One side of a toy's clockwork frame must hold a second plate 19 mm away and carry these, in mm ahead of the shoulder axis and above the floor: winding journal of 5 mm at 4.0/29.0; crankshaft of 3.5 at 7.6/14.4; gear pivots of 1.5 at 5.0/44.0, 10.1/56.5 and 15.2/69.0; hip stud of 2.4 at 7.6/47.9; flint pin of 2 at 5.0/77.6, whose spring pushes up against a stop at 11.5/82.0; and a 2.5 mm shoulder pin at 0/90.3, fitted from behind. A brake drum, a ring of 14.9 mm bore and 17.2 outside, lies on the inner face round the top gear pivot, with 1.6 mm pegs 9.2 above and below it; a spring case has 2 mm pegs 13.6 from the winding axis, at 135 and 295 degrees upward from straight back, and a tongue, 0.9 × 4.4, just below straight ahead at 12.4 radius, which pulls down with 16 N. Body pegs of 2.2 mm pass 3.7 outside the inner face at heights 59.5 and 78.5; 100,000 a year.

All these axes must keep their distances, so one stamping pierces them together in 0.6 mm steel. Running holes are 0.1 mm over their shafts, and an oiled phosphate finish serves the pivots.

Five lugs, 4 mm wide, are folded across the 19 mm gap and space the second plate. Each ends in a 2.5 mm tang that is folded over outside it, so the frame needs no pillars or screws. Four of the lugs stand 10 mm above and below the winding axis, front and back, where a pull on the winder comes in. The fifth, on top, is the stop for the flint's spring.

The case's tongue drops into a notch in the front edge, whose lower side takes the 16 N in steel. The shoulder pin lies in a fork with a 2.8 mm slot, open to the rear. Two ears, 7 mm wide, are folded outward for the body's pegs. An oiler reaches the gears after closing through a 7 mm hole in the second plate, which is clear and lies next to them. This plate has none: the drum's wall would cross the same hole here, leave only 2.6 mm of it open to the gears and let oil run into the brake.

The model, in build123d:

```python
"""Left plate. x runs backward from the shoulder axis, so places ahead of it are negative; y is the height above the floor, and z runs outward from the inner face."""

import math
from build123d import *

POST_X = 13.2
POST_Z = (59.5, 78.5)
PEG_D = 2.2
PEG_PLAY = 0.15
SHOULDER_Z = 90.3
AXLE_D = 2.5
MODULE = 0.5
MAIN_TEETH, WHEEL_TEETH, PINION_TEETH = 50, 44, 10
PIVOT_D = 1.5
PLAY = 0.1


def reach(start, distance, angle):
    return start[0] + distance * math.cos(math.radians(angle)), start[1] + distance * math.sin(math.radians(angle))


ARBOR = (-4, 29)
CRANK_ANGLE, SECOND_ANGLE, TRAIN_ANGLE = 256, 94, 112
CRANK = reach(ARBOR, MODULE * (MAIN_TEETH + PINION_TEETH) / 2, CRANK_ANGLE)
SECOND = reach(ARBOR, MODULE * (MAIN_TEETH + PINION_TEETH) / 2, SECOND_ANGLE)
THIRD = reach(SECOND, MODULE * (WHEEL_TEETH + PINION_TEETH) / 2, TRAIN_ANGLE)
SPARK = reach(THIRD, MODULE * (WHEEL_TEETH + PINION_TEETH) / 2, TRAIN_ANGLE)
HIP_HEIGHT = 33.5
HIP = reach(CRANK, HIP_HEIGHT, 90)
FLINT_PIVOT = (-5, 77.6)
SIDE_X, SIDE_T, BEND_R = 9.5, 0.6, 0.5
SIDE_FRONT, SIDE_BACK, SIDE_NECK, SIDE_FOOT, SIDE_TOP = -17.6, 6.2, -1.5, 11.6, 81
SIDE_KNEE = (43, 49)
LUG_W, LUG_Z, LUG_Y, LUG_OUT, SLOT_LAND = 4, (ARBOR[1] - 10, ARBOR[1] + 10), -11.5, 1.25, 1.6  # four lugs stand close round the arbor, and take a pull on the key
TANG_W, TANG_R, TANG_FOLD, TANG_SLOT = 2.5, 0.3, 1, (2.8, 0.8)
MOUNT_W, MOUNT_X = 7, 16
HORN_Y, HORN_H, HORN_SLOT = (-7, 2), 7, AXLE_D + 0.3  # the fork that carries a shoulder pin's inner end
JOURNAL_D = 5
CASE_R = 11.8
CASE_WALL = 1.2
CASE_PEGS = (135, 295)
CASE_PEG_R = 13.6
CASE_PEG_D = 2
TONGUE_R, TONGUE_ANGLE, TONGUE_T, TONGUE_CORNERS = CASE_R + CASE_WALL / 2, 16, 0.9, (0.3, 0.5)  # the corners are those of its notch
DRUM_EAR = (9.2, 3)
DRUM_PEG_D = 1.6
PIN_D = 2.4
CRANKSHAFT_D = 3.5
FLINT_PIN_D = 2
FLINT_STOP_D = 2.8


def rounded(corners, grow=0):
    """A polygon of (u, v, corner radius), grown all round."""
    with BuildSketch() as outline:
        turn = sum(a[0] * b[1] - a[1] * b[0] for a, b in zip(corners, [*corners[1:], corners[0]]))
        Polygon(*(c[:2] for c in (corners if turn > 0 else corners[::-1])), align=None)
        for u, v, radius in corners:
            if radius:
                fillet(outline.vertices().sort_by_distance((u, v, 0))[0], radius)
        if grow:
            offset(amount=grow, kind=Kind.INTERSECTION)
    return outline.sketch


def stations(start, heading, moves):
    """The point and heading after each move of a path. A move is a length, or a bend (degrees to the left, radius)."""
    out = [(start, heading)]
    for move in moves:
        if isinstance(move, tuple):
            side = math.copysign(90, move[0])
            start, heading = reach(reach(start, move[1], heading + side), move[1], heading + move[0] - side), heading + move[0]
        else:
            start = reach(start, move, heading)
        out.append((start, heading))
    return out


def path_edges(start, heading, moves, left=0):
    """The edges of a path, shifted to its left."""
    edges, spots = [], stations(start, heading, moves)
    for move, (a, way_a), (b, way_b) in zip(moves, spots, spots[1:]):
        ends = reach(a, left, way_a + 90), reach(b, left, way_b + 90)
        if isinstance(move, tuple):
            middle, way = stations(a, way_a, [(move[0] / 2, move[1])])[1]
            edges.append(Edge.make_three_point_arc(ends[0], reach(middle, left, way + 90), ends[1]))
        else:
            edges.append(Edge.make_line(*ends))
    return edges


def band(start, heading, moves, thickness):
    """The side view of a bent strip, from its middle line."""
    one, other = (path_edges(start, heading, moves, side * thickness / 2) for side in (1, -1))
    face = Face(Wire([*other, Edge.make_line(other[-1] @ 1, one[-1] @ 1), *one[::-1], Edge.make_line(one[0] @ 0, other[0] @ 0)]))
    return face if face.normal_at().Z > 0 else -face


def lugs():
    """Root and outward direction of the left plate's lugs: two in front, two behind, one on top."""
    return [*(((y, z), angle) for y, angle in ((SIDE_FRONT, 180), (SIDE_BACK, 0)) for z in LUG_Z), ((LUG_Y, SIDE_TOP), 90)]


def tongue_notch():
    """Its corners in the left plate's front edge, the upper first. The mainspring pulls the case's tongue against its floor and its lower side."""
    spare, (outer, inner) = math.degrees((TONGUE_T + PLAY) / 2 / TONGUE_R), TONGUE_CORNERS
    sides = 180 - spare, 180 + TONGUE_ANGLE + spare
    upper, lower = ((SIDE_FRONT, ARBOR[1] + (SIDE_FRONT - ARBOR[0]) * math.tan(math.radians(angle)), outer) for angle in sides)
    return [upper, *((*reach(ARBOR, TONGUE_R - TONGUE_T / 2, angle), inner) for angle in sides), lower]


def side_corners(right):
    """The right plate is wider where it has slots for the tangs."""
    out, (stem, tip) = (LUG_OUT + SLOT_LAND) * right, HORN_Y
    low, high, slot = SHOULDER_Z - HORN_H / 2, SHOULDER_Z + HORN_H / 2, HORN_SLOT / 2
    horn = [(SIDE_NECK, low, 1), (tip, low, 1), (tip, SHOULDER_Z - slot, 0.8), (-slot, SHOULDER_Z - slot, slot - 0.1), (-slot, SHOULDER_Z + slot, slot - 0.1),
            (tip, SHOULDER_Z + slot, 0.8), (tip, high, 1), (stem, high, 4), (stem, SIDE_TOP + out, 0.8)]
    foot = lambda y, way: [(y, SIDE_FOOT, 2), *[(y + way * out, LUG_Z[0] - 3, 1)] * right]
    front = [(SIDE_FRONT, SIDE_KNEE[0] + out, 2), (SIDE_FRONT - out, SIDE_KNEE[0], 2)] if right else tongue_notch()
    return [*foot(SIDE_BACK, 1), (SIDE_BACK + out, SIDE_KNEE[0], 1.5), (SIDE_NECK, SIDE_KNEE[1], 3), *horn, (SIDE_FRONT, SIDE_TOP + out, 2), *front, *foot(SIDE_FRONT, -1)[::-1]]


def side_holes(right):
    return [(ARBOR, JOURNAL_D + PLAY), (CRANK, CRANKSHAFT_D + PLAY), (HIP, PIN_D + 0.05), (FLINT_PIVOT, (FLINT_STOP_D if right else FLINT_PIN_D) + PLAY),
            *((at, PIVOT_D + PLAY) for at in (SECOND, THIRD, SPARK)),
            *((reach(SPARK, DRUM_EAR[0], angle), DRUM_PEG_D + PLAY) for angle in (90, 270) if not right),
            *((reach(ARBOR, CASE_PEG_R, angle), CASE_PEG_D + PLAY) for angle in CASE_PEGS if not right)]


def upright(at, angle, z=0):
    """The plane through at that holds the direction angle and z."""
    way = reach((0, 0), 1, angle)
    return Plane((*at, z), x_dir=(*way, 0), z_dir=(way[1], -way[0], 0))


TANG = [SIDE_T - TANG_R + 0.05, (-90, TANG_R + SIDE_T / 2), TANG_FOLD]
right = False
tang = TANG

out, radius = -1 if right else 1, BEND_R + SIDE_T / 2
with BuildPart() as plate:
    with BuildSketch():
        add(rounded(side_corners(right)))
        for at, d in side_holes(right):
            with Locations(at):
                Circle(d / 2, mode=Mode.SUBTRACT)
        for root, angle in lugs() * right:
            with Locations(reach(root, LUG_OUT, angle)):
                Rectangle(*TANG_SLOT, rotation=angle + 90, mode=Mode.SUBTRACT)
    extrude(amount=out * SIDE_T)
    # ears that the shells clamp
    for z in POST_Z:
        with BuildSketch(upright((SIDE_NECK, z), 0, out * SIDE_T / 2)):
            add(band((0, 0), 0, [-SIDE_NECK - SIDE_T - BEND_R, (out * 90, radius), MOUNT_X - SIDE_X - SIDE_T - BEND_R], SIDE_T))
        extrude(amount=MOUNT_W / 2, both=True)
        with Locations((0, z, out * (POST_X - SIDE_X))):
            Cylinder((PEG_D + PEG_PLAY) / 2, 2, rotation=(0, 90, 0), mode=Mode.SUBTRACT)
    fillet(plate.edges().filter_by(Axis.X).group_by(Axis.Z)[0 if right else -1], 1.5)
    # lugs that space the plates, each with its tang
    for root, angle in [] if right else lugs():
        with BuildSketch(upright(root, angle, SIDE_T / 2)):
            add(band((0, 0), 0, [LUG_OUT - radius, (-90, radius), 2 * SIDE_X - BEND_R], SIDE_T))
        extrude(amount=LUG_W / 2, both=True)
        with BuildSketch(upright(root, angle)):
            add(band((LUG_OUT, -2 * SIDE_X), -90, tang, SIDE_T))
        extrude(amount=TANG_W / 2, both=True)

result = plate.part
```
